Tools in a changer must reach the spindle at the right angle. This piece sits in a gripper claw and enters a slot in the holder's flange.

Measured from the seated holder's axis, y along the slot:
- Slot 18 wide, floor at y 26.5, rim at y 31.5
- The slot slides on from the front, its walls moving 8° off the y axis, so that the wall on the hub's side (−x) swings in
- Pocket in the claw: 17.9 wide, 6 deep, closed at y 52 with R3.5 corners
- M5 countersunk screw at y 43, head 11.2, not to stand proud
- Holder's angle within 0.3°
- Side force about 12 N, with repeated rubbing
- Replaceable; 600 a year

The force is small but the flanks rub at every change, so wear decides: tool steel O1, milled, hardened, and ground to width.

- **Width 17.86 mm.** This leaves 0.02 mm a side in the pocket and 0.07 mm a side in the slot. Together they let the seated holder turn by 0.09 / 28 rad, about 0.2 degrees.
- **Nose at y = 27.** It stands 0.5 mm off the slot's floor, so the key never carries the holder.
- **Relief on the hub side.** At the slot's walls the round rim stands at y = 30.2, so over 3.2 mm of depth the slot moves 3.2 × tan 8° = 0.45 mm sideways. The nose is cut back by 0.5 mm there, tapering out over 2.5 mm. The other flank stays full.
- **Back corners R4.** They clear the pocket's R3.5.
- **Thickness 6 mm,** flush with the claw. The 11.6 mm countersink drops the screw's head just under the face.

The model, in build123d:

```python
"""Key."""

from build123d import *

PLAY = 0.04  # between key and pocket, both sides together
M5_CLEAR = 5.5
SLOT_W = 18
SLOT_FLOOR = 26.5
POCKET_W = SLOT_W - 0.1
POCKET_R = 3.5
KEY_W, KEY_NOSE, KEY_NOSE_R = POCKET_W - PLAY, SLOT_FLOOR + 0.5, 0.8
KEY_T, KEY_BACK, KEY_BACK_R, KEY_SCREW_Y = 6, 52, POCKET_R + 0.5, 43
KEY_RELIEF, KEY_RELIEF_L = 0.5, 2.5  # on the hub's side only, where the slot's wall swings in at 8 degrees
KEY_SINK_D = 11.6
KEY_OUTLINE = [(KEY_W / 2, KEY_BACK, KEY_BACK_R), (KEY_W / 2, KEY_NOSE, KEY_NOSE_R), (KEY_RELIEF - KEY_W / 2, KEY_NOSE, KEY_NOSE_R),
               (-KEY_W / 2, KEY_NOSE + KEY_RELIEF_L, 0), (-KEY_W / 2, KEY_BACK, KEY_BACK_R)]


def rounded(corners):
    """A sketch of the polygon through (x, y, corner radius), given clockwise."""
    with BuildSketch() as sketch:
        Polygon(*[(x, y) for x, y, _ in reversed(corners)], align=None)
        for x, y, radius in corners:
            if radius:
                fillet(sketch.vertices().sort_by_distance((x, y, 0))[0], radius)
    return sketch.sketch


with BuildPart() as key:
    extrude(rounded(KEY_OUTLINE), -KEY_T)
    with Locations((0, KEY_SCREW_Y)):
        CounterSinkHole(M5_CLEAR / 2, KEY_SINK_D / 2, counter_sink_angle=90)

result = key.part
```
